Two rails carry the rollers of a 1,520 mm pallet conveyor. Positions are from the rail's middle along it, its underside, and its outer face inward.

- Eleven roller axles, 133.2 mm apart, 70 mm up; their ends are 16 mm thick.
- Three legs: M16 screws at ±640 and, depending on the side, at 195 or −195, 60 mm in.
- End beams: M10 screws at ±740, 35.5 and 79.5 mm up.
- Guides, covers and the strips of the outer photo-eyes: M6 screws from above, seated at 115 mm, 30 mm in; guides and covers at ±470, strips at ±250 and ±600.
- A drive chain passes down 489 mm from the middle, 62 mm in. It may be at either end, on either side.
- Photo-eyes: M4 pairs at ±66.6 and ±735, 43 and 67 mm in.
- A load of 402 kg rests on nine rollers, unevenly.
- 3,000 a year; spare types cost money.

Every neighbour needs a flat face: the axles an upright one, legs and chain a lower one, guides an upper one. A folded channel gives all three from one laser-cut blank.

It is 4 mm S235. The web is 115 mm high, the lower flange 90 mm wide to take leg screws, chain and eyes, and the upper lip 40 mm, just enough for the nuts.

Nine rollers share 402 kg, or 220 N at each axle end. Doubled for uneven pallets, the six axles in the longer bay between legs bend the rail with about 290 N m. The web alone then sees about 33 MPa.

Every hole is repeated in mirror image about the middle, including the two 106 x 22 mm chain windows. One rail therefore fits both sides and either drive position, at the price of a few unused holes. The axle holes are 16.5 mm. The lip's 8.7 mm holes take pressed-in nuts, as 4 mm is thin for M6 threads.

The model, in build123d:

```python
"""Pallet side rail."""

import math
from collections import namedtuple
from functools import cache
from build123d import *

def corners_of(x, y, centre=(0, 0)):
    return tuple((centre[0] + i * x, centre[1] + j * y) for i, j in ((1, 1), (-1, 1), (-1, -1), (1, -1)))


LEAD_IN = 1
PITCH = {3: 0.5, 4: 0.7, 5: 0.8, 6: 1, 8: 1.25, 10: 1.5, 12: 1.75, 16: 2, 20: 2.5, 24: 3}
CLEAR = {3: 3.4, 4: 4.5, 5: 5.5, 6: 6.6, 8: 9, 10: 11, 12: 13.5, 16: 17.5, 20: 22, 24: 25}
TAP_DRILL = {3: 2.5, 4: 3.3, 5: 4.2, 6: 5, 8: 6.8, 10: 8.5, 12: 10.2, 16: 14, 20: 17.5, 24: 21}
DRILL_POINT = 140
CHAIN_PITCH, CHAIN_TEETH, CHAIN_SLACK, PICK_LINKS = 12.7, 13, 0.15, 25  # the conveyors' chain 08B; a pick roller's loop has one cranked link


def chain_centres(links, teeth=CHAIN_TEETH):
    return (links - teeth) / 2 * CHAIN_PITCH - CHAIN_SLACK


Conveyor = namedtuple("Conveyor", "length half top rail sunk legs beams roller axle rollers links guard cover lip_holes")
CONVEYORS = {  # sunk: the axles under the rail's top; beams: the lower beams' heights; links: of the loop from one roller to the next
    "Pallet": Conveyor(1520, 600, 545, 115, 45, (-640, -195, 640), (60, 120), 76, 20, 11, 34, (505, 288), (1420, 105), (250, 470, 600)),
    "Pick": Conveyor(1266, 400, 610, 100, 45, (-515, 515), (120,), 50, 12, 15, PICK_LINKS, (420, 293), (1170, 90), (25, 115, 260, 380, 560)),
}
TRANSFER_STROKE = 40  # the roller table between the cross conveyor's chains rises so far, to the level of the pallet line
TRANSFER = CONVEYORS["Pallet"]._replace(length=880, top=CONVEYORS["Pallet"].top - TRANSFER_STROKE, legs=(-200, 200), rollers=7, cover=(880, 105), lip_holes=(120, 300))
AXLE_FLATS, AXLE_SLOT_PLAY = 14, 0.3  # across both ends of the axle of the roller table's motor roller; a slot in each of that table's rails takes the motor's torque by them
ROLLER_BEDS = {**CONVEYORS, "Transfer": TRANSFER}
RAIL_SHEET, RAIL_LIP, RAIL_FOOT = 4, 40, 90  # the side rail's thickness and flanges
LEG_INSET = 60
DRIVE_CHAIN = 62
CHAIN = 12
SPROCKET_R = 21
DRIVE_ROLLER, DRIVE_LINKS, MOTOR_DROP = 1, 46, 178
MOTOR_LEAD = math.sqrt(chain_centres(DRIVE_LINKS) ** 2 - MOTOR_DROP ** 2)  # the gearmotor stands so far along from its roller
GUIDE_SCREW = 30
CLINCH_HOLE = 8.7  # for a self-clinching nut M6
END_BEAM = 40
END_SCREWS = ((0, 22), (0, -22))
EYE_SCREWS = ((-12, 0), (12, 0))
INNER_EYE_AT, INNER_EYES = 55, (chain_centres(CONVEYORS["Pallet"].links) / 2, -735)  # in a rail, from its outside and along it: they look up between the rollers at the outer runner


def rectangle(size, radius=0, centre=(0, 0)):
    return [(*c, radius) if radius else c for c in corners_of(size[0] / 2, size[1] / 2, centre)]


def outline(corners, plane=Plane.XY):
    """A sketch through corners (x, y) or (x, y, radius)."""
    with BuildSketch(plane) as sketch:
        with BuildLine():
            Polyline(*[c[:2] for c in corners], close=True)
        make_face()
        for x, y, *radius in corners:
            if radius:
                fillet(sketch.vertices().sort_by_distance((x, y, 0))[0], radius[0])
    return sketch.sketch


def profile(corners):
    """The half section (radius, z) of a round piece."""
    return outline(corners, Plane.XZ)


def turned(corners):
    with BuildPart() as piece:
        revolve(profile(corners), Axis.Z)
    return piece.part


def level(z, way=1, at=(0, 0)):
    """A plane across z that looks up (1) or down (-1)."""
    return Plane((*at, z), x_dir=(1, 0, 0), z_dir=(0, 0, way))


def flank(y, way, at=(0, 0)):
    """A plane across y that looks along +y (1) or -y (-1); at is (x, z)."""
    return Plane((at[0], y, at[1]), x_dir=(1, 0, 0), z_dir=(0, way, 0))


Seat = namedtuple("Seat", "plane d depth cored")  # a bore with a lead-in
Bore = namedtuple("Bore", "plane d depth cored")  # one without
Mouth = namedtuple("Mouth", "plane d")  # the lead-in at the far end of one
Holes = namedtuple("Holes", "plane spots d depth kind fine", defaults=(None,))  # kind: through, blind, flat, reamed, tapped or tapped through; fine: a fine pitch
FACING_HEIGHT = 6


def tap_sizes(holes):
    """The tap drill and the pitch."""
    return (holes.d - holes.fine, holes.fine) if holes.fine else (TAP_DRILL[holes.d], PITCH[holes.d])


def hole_profile(holes):
    r, depth, point = holes.d / 2, holes.depth, 1 / math.tan(math.radians(DRILL_POINT / 2))
    if holes.kind == "tapped":
        drill, pitch = tap_sizes(holes)
        core, floor = drill / 2, depth + 3 * pitch
        return [(0, 1), (r, 1), (r, -depth), (core, -depth), (core, -floor), (0, -floor - core * point)]
    return [(0, 1), (r, 1), (r, -depth), (0, -depth - 0.6 * r * (holes.kind == "blind"))]


def machine(cuts):
    """Takes the features away from the piece that is being built."""
    for cut in cuts:
        if isinstance(cut, Seat):
            r = cut.d / 2
            tool = turned([(0, 0), (r + LEAD_IN, 0), (r, -LEAD_IN), (r, -cut.depth), (0, -cut.depth)])
        elif isinstance(cut, Bore):
            tool = cored((0, 0), cut.d, -cut.depth, 0)
        elif isinstance(cut, Mouth):
            tool = turned([(0, 0), (cut.d / 2 + LEAD_IN, 0), (cut.d / 2 - LEAD_IN, -2 * LEAD_IN), (0, -2 * LEAD_IN)])
        elif isinstance(cut, Holes):
            tool = turned(hole_profile(cut))
        elif isinstance(cut.d, tuple):
            tool = Pos(-cut.d[0] / 2, -cut.d[1] / 2) * Solid.make_box(*cut.d, FACING_HEIGHT)
        else:
            tool = Solid.make_cylinder(cut.d / 2, FACING_HEIGHT)
        add([cut.plane.location * Pos(spot) * tool for spot in getattr(cut, "spots", [(0, 0)])], mode=Mode.SUBTRACT)


def cored(at, d, z0, z1):
    return Pos(*at, z0) * Solid.make_cylinder(d / 2, z1 - z0)


def shifted(spots, by):
    return tuple((x + by[0], y + by[1]) for x, y in spots)


def roller_places(line):
    return [(k - (line.rollers - 1) / 2) * chain_centres(line.links) for k in range(line.rollers)]


def mirrored(*places):
    return sorted({way * at for at in places for way in (1, -1)})


PALLET_LINE, PICK_LINE = CONVEYORS.values()


def end_screws(line, way):
    return shifted(END_SCREWS, (way * (line.length - END_BEAM) / 2, line.rail / 2))


def chain_window(line):
    """Where the drive chain crosses the rail's lower flange."""
    return roller_places(line)[DRIVE_ROLLER] + MOTOR_LEAD * (line.rail - line.sunk) / MOTOR_DROP


def axle_slots(line):
    """In the web, for the motor roller in the middle."""
    return [rectangle((AXLE_FLATS + AXLE_SLOT_PLAY, line.axle + AXLE_SLOT_PLAY), RAIL_SHEET / 2)] * (line is TRANSFER)


def rail_holes(line):
    """The holes in the web (x, y), and the holes (x, z) and the drive chain's windows in the lower flange."""
    web = [(tuple((y, line.rail - line.sunk) for y in roller_places(line) if y or line is not TRANSFER), line.axle - 3.5), *[(end_screws(line, 1) + end_screws(line, -1), CLEAR[10])] * (line is not TRANSFER)]
    windows = [rectangle((2 * (SPROCKET_R + CHAIN) + 40, CHAIN + 10), 5, (y, DRIVE_CHAIN)) for y in mirrored(chain_window(line)) if line is not TRANSFER]
    eyes = [(tuple((y, INNER_EYE_AT + x) for y in mirrored(*INNER_EYES) for x, _ in EYE_SCREWS), CLEAR[4])] * (line is PALLET_LINE)
    return web, [(tuple((y, LEG_INSET) for y in mirrored(*line.legs)), CLEAR[16]), *eyes], windows


def lip_holes(line):
    return Holes(flank(line.rail, 1), tuple((y, -GUIDE_SCREW) for y in mirrored(*line.lip_holes)), CLINCH_HOLE, RAIL_SHEET + 1, "through")


@cache
def make_side_rail(kind):
    """A folded channel along x. Its outer face lies on z = 0 and its underside on y = 0, so y is up and z inward. Both sides of a conveyor take the same one."""
    line, t = ROLLER_BEDS[kind], RAIL_SHEET
    web, lower, windows = rail_holes(line)
    corners = [(0, RAIL_FOOT), (0, 0, 2 * t), (line.rail, 0, 2 * t), (line.rail, RAIL_LIP), (line.rail - t, RAIL_LIP), (line.rail - t, t, t), (t, t, t), (t, RAIL_FOOT)]
    with BuildPart() as rail:
        extrude(outline(corners, Plane.YZ), line.length / 2, both=True)
        for window in windows:
            extrude(outline(window, Plane.XZ), t, both=True, mode=Mode.SUBTRACT)
        for slot in axle_slots(line):
            extrude(outline(slot, level(0, 1, (0, line.rail - line.sunk))), t, dir=(0, 0, 1), mode=Mode.SUBTRACT)
        machine([*(Holes(plane, spots, d, t + 1, "through") for plane, holes in ((level(t), web), (flank(0, -1), lower)) for spots, d in holes), lip_holes(line)])
    return rail.part


result = make_side_rail('Pallet')
```
